- Inner face of a battery door, between an R20 cell and the metal contact behind it. A flat cell end must not touch that contact.
- Datum: tube axis and the tube's end face; depth outward.
- Tube end: 42.6 mm across, with four ears 6.4 wide, centred 23 mm from the axis at 45°, 135°, 225° and 315°.
- At 45° and 225°, 3 mm brass inserts stand 1.8 proud and must touch the contact.
- Contact: flat strip at depth 1.8, with an eye 4.6 across over each insert. The door's screws clamp it there.
- Cell: up to 34.2 across; shoulder at depth 0.2; pip 9 across and 1.6 high. At the other door, an 11 mm spring takes the pip's place.
- Door cap: holes 2.6 across and 2.9 deep at 135° and 315°, facing the plate.
- Two 140 g cells may knock against it.
- 100,000 a year, two per product.

Polarity protection sets the section. The plate is 1.6 mm thick: its outer face is level with the inserts' ends, and its inner face stands 0.2 mm off the tube's end. A recess 35.4 mm across and 0.5 deep takes the cell's end and leaves 1.1 mm of plate round an 11.6 mm hole. The 1.6 mm pip passes through to the contact. A flat cell end stops 1.1 mm short of it. The same hole passes the spring, so one plate serves both doors.

Two 4 mm holes clear the brass inserts. But the contact's 4.6 mm eyes overlap these holes, so with an insert 0.1 mm low, or a plate 0.1 mm too thick, a plate that filled the whole 1.8 mm would hold the contact off the brass and leave the circuit open. The 0.2 mm gap toward the tube lets the door's screws draw plate and contact in until the contact meets the brass. On the other two ears, pegs 2.66 mm across press into the cap's 2.6 mm holes, so the door stays together when it comes off.

I mould it in ABS, which insulates and gives a little as the pegs go in. The outline follows the tube's end and ears. All features lie along one axis, so a plain two-part mould is enough.

CAD program (CadQuery, mm):

```python
"""Contact plate."""

from math import cos, radians, sin
import cadquery as cq

land = 2.9
tube_z = 21.3
rail_r = 17.2
end_plate_t = 1.8  # from the tube's end to the contact
tube_gap = 0.2  # the plate stands off the tube's end, so that the contact is clamped on the inserts
ear_r = 23
ear_w = 6.4
screw_ears, peg_ears = (45, 225), (135, 315)
insert_d = 3


def tube_ears(angles):
    return [(ear_r * cos(radians(a)), ear_r * sin(radians(a))) for a in angles]


def eared(d, z0, z1):
    """A disc with four ears; each slot makes two opposite ears."""
    plane = cq.Workplane("XY", origin=(0, 0, z0))
    body = plane.circle(d / 2).extrude(z1 - z0)
    for angle in (screw_ears[0], peg_ears[0]):
        body = body.union(plane.slot2D(2 * ear_r + ear_w, ear_w, angle).extrude(z1 - z0))
    return body


def make_contact_plate():
    """The inside of the door. The contact lies behind it, where only a cell's pip, or the spring, reaches."""
    base = cq.Workplane("XY")
    recess = base.circle(rail_r + 0.5).extrude(0.7)
    opening = base.circle(11.6 / 2).extrude(end_plate_t)
    screw_holes = base.pushPoints(tube_ears(screw_ears)).circle((insert_d + 1) / 2).extrude(end_plate_t)
    pegs = (
        cq.Workplane("XY", origin=(0, 0, end_plate_t))
        .pushPoints(tube_ears(peg_ears))
        .circle(2.66 / 2)
        .extrude(land - 0.2)
    )
    return (
        eared(2 * tube_z - 0.2, tube_gap, end_plate_t)
        .cut(recess)
        .cut(opening)
        .cut(screw_holes)
        .union(pegs)
    )


result = make_contact_plate()
```
